This spindle turns the camera head on a robot's mast, joining a small gearmotor below to the camera's yoke above; 120 are needed a year, for outdoor use. With zero at the underside of two ball bearings, 15 × 28 × 14 mm together, the motor's 6 mm shaft with a flat reaches from -24 to -4.5 mm, its screw heads end at -17 mm, the housing round it is 26 mm wide, and a 5 mm hole through the housing's wall lies at -8 mm. The yoke stands on the upper bearing's inner ring at +14 mm, with a square socket 11 mm wide and 8 mm deep and a 5.5 mm hole up its axis, and the drive turns it with 1 N·m, at most 2.

Everything here lies on one axis, so the spindle is turned, and only the square on its end is milled. I choose 303 stainless: it machines easily and doesn't rust in a damp mast.

The journal is 15.01 mm, a light press in the bearings' inner rings. Below it an 18 mm hub makes the shoulder. An M5 thread in the top lets one long screw pull the yoke down, which clamps both inner rings between yoke and hub.

The square is 10.9 mm across, 0.1 under its socket. It starts 0.3 mm below the bearings' top and ends 0.5 mm short of the socket's floor, so the yoke bears on the ring and nowhere else.

The hub reaches down to -15 mm, 2 mm above the motor's screw heads, and takes the shaft in a 6 mm bore. An M4 set screw at -8 mm presses on the flat, in line with the hole in the wall. 7.5 mm of solid metal remain between the bore and the drilled thread.

The model, in OpenSCAD:

```openscad
// Pan spindle. Heights count from the floor under the robot; the underside of the bearings, the brief's zero, lies at z = 428.

$fn = 96;
eps = 0.01;

PITCH = [[4, 0.7], [5, 0.8]];  // ISO 261
EDGE = 0.5;  // lead-in chamfers
FLAT_PLAY = 0.1;  // across the flats of driving squares and hexagons, off the shaft
PAN_BEARING_Z = 428;
PAN_RING_Z = 442;
PAN_SET_Z = 420;
SMALL_SQUARE = [11, 2];  // across flats, corner radius

bottom = PAN_SET_Z - 7;
top = PAN_RING_Z + 7.5;
bore_top = PAN_SET_Z + 6;
bore_r = 6 / 2;
body_r = 18 / 2;
shaft_r = 15.01 / 2;
shoulder_edge = (body_r - shaft_r) / 4;  // the narrow shoulder takes a smaller chamfer

PAN_SPINDLE = [
    [bore_r, bottom + EDGE],
    [bore_r + EDGE, bottom],
    [body_r - EDGE, bottom],
    [body_r, bottom + EDGE],
    [body_r, PAN_BEARING_Z - shoulder_edge],
    [body_r - shoulder_edge, PAN_BEARING_Z],
    [shaft_r, PAN_BEARING_Z],
    [shaft_r, top - EDGE],
    [shaft_r - EDGE, top],
    [0, top],
    [0, bore_top],
    [bore_r, bore_top]
];

function pitch(m) = lookup(m, PITCH);

// A hole down from the origin, along -z.
module bore(d, depth) {
    translate([0, 0, -depth])
        cylinder(d = d, h = depth + eps);
}

module tap(m, depth, blind = true) {
    bore(m, depth);
    if (blind)
        bore(m - pitch(m), depth + 2.5 * pitch(m));
}

// What is milled off a shaft's end to leave a driving square.
module round_square(size) {
    difference() {
        circle(r = size[0]);
        offset(r = size[1])
            square(size[0] - FLAT_PLAY - 2 * size[1], center = true);
    }
}

difference() {
    rotate_extrude()
        polygon(PAN_SPINDLE);

    translate([0, 0, PAN_RING_Z - 0.3])
        linear_extrude(height = 10)
            round_square(SMALL_SQUARE);

    translate([0, 0, top])
        tap(5, 14);

    translate([body_r, 0, PAN_SET_Z])
        rotate([0, 90, 0])
            tap(4, 7, blind = false);
}
```
